A servo swings this part to open and close the granule outlet of a spreading drone. Origin on the servo's axis, y toward the outlet; z = 0 is the servo horn's lower face.

- The horn is 20 mm across, with four M3 threads on a 14 mm circle, 4 mm deep.
- The outlet lies flat at z = +0.5. It spans x = -22.5 to 21, and runs from a 43 mm arc about the servo to y = 80.
- It opens 68° clockwise from above, clear of the outlet.
- A 6 mm upright rod turns at x = 0, y = 36, crossing the part's plane.
- A boss round that rod ends at z = -5.6.
- Granules are 2 to 4 mm and press with up to 4 N. A rubber flap at x = -22.5 frees caught ones.
- Fertiliser and water reach it.
- 60 a year.

A flat blade that clears the outlet cannot rub on it, and at 0.5 mm below the outlet no 2 mm granule gets in between. So the part is one laser-cut sheet, with no bends.

The blade is 52 mm wide and reaches 86 mm from the servo, which overlaps the outlet's far corners by about 3 mm. Turned by 68°, its trailing edge has just cleared the opening. The rod is the awkward neighbour. An 8 mm wide arc at 36 mm radius, open at one side, lets it pass with 1 mm on each side. The blade hangs on the metal beside that arc.

I use 1.5 mm stainless 304. With 4 N on the blade, the narrow part next to the hub sees roughly 30 MPa, and the blade sags by about 0.3 mm, away from the outlet. Tumbling takes off the burrs, and passivating clears stray iron from the surface. Fertilisers with chloride, such as potash, can still stain and pit 304 when wet, so the blade must be rinsed with clean water and dried after use.

CAD program (build123d, mm):

```python
"""Shutter, drawn shut. z = 0 is its underside, 1.5 below the brief's datum; its top meets the horn.
It opens clockwise about the origin, and its slot passes the stirrer, the 6 mm rod."""

import math
from build123d import *

CLEAR = {3: 3.4, 4: 4.5, 5: 5.5, 6: 6.6}
FLANGE_R = 3
DISC_Y = -68
HORN_PCD = 14
SERVO_Y = -104
GATE_OPEN = 68
SHUTTER_T, SHUTTER_R, SHUTTER_W, SHUTTER_HUB, SHUTTER_SLOT = 1.5, 86, 52, 12, 8
CUT = Mode.SUBTRACT


def polar(r, angle, about=(0, 0)):
    return about[0] + r * math.cos(math.radians(angle)), about[1] + r * math.sin(math.radians(angle))


def on_circle(d, count=4, start=45):
    return [polar(d / 2, start + 360 * k / count) for k in range(count)]


stirrer, half = DISC_Y - SERVO_Y, SHUTTER_W / 2
with BuildPart() as shutter:
    with BuildSketch() as blade:
        Polygon((0, 0), polar(SHUTTER_HUB, -20), (half, stirrer), (half, SHUTTER_R), (-half, SHUTTER_R), (-half, stirrer - 8), (0, stirrer), align=None)
        Circle(SHUTTER_R, mode=Mode.INTERSECT)
        fillet([v for v in blade.vertices() if v.Y > 2 * stirrer], FLANGE_R)
        Circle(SHUTTER_HUB)
        SlotArc(CenterArc((0, 0), stirrer, 90, GATE_OPEN, mode=Mode.PRIVATE), SHUTTER_SLOT, mode=CUT)
        with Locations(*on_circle(HORN_PCD)):
            Circle(CLEAR[3] / 2, mode=CUT)
    extrude(amount=SHUTTER_T)

result = shutter.part
```
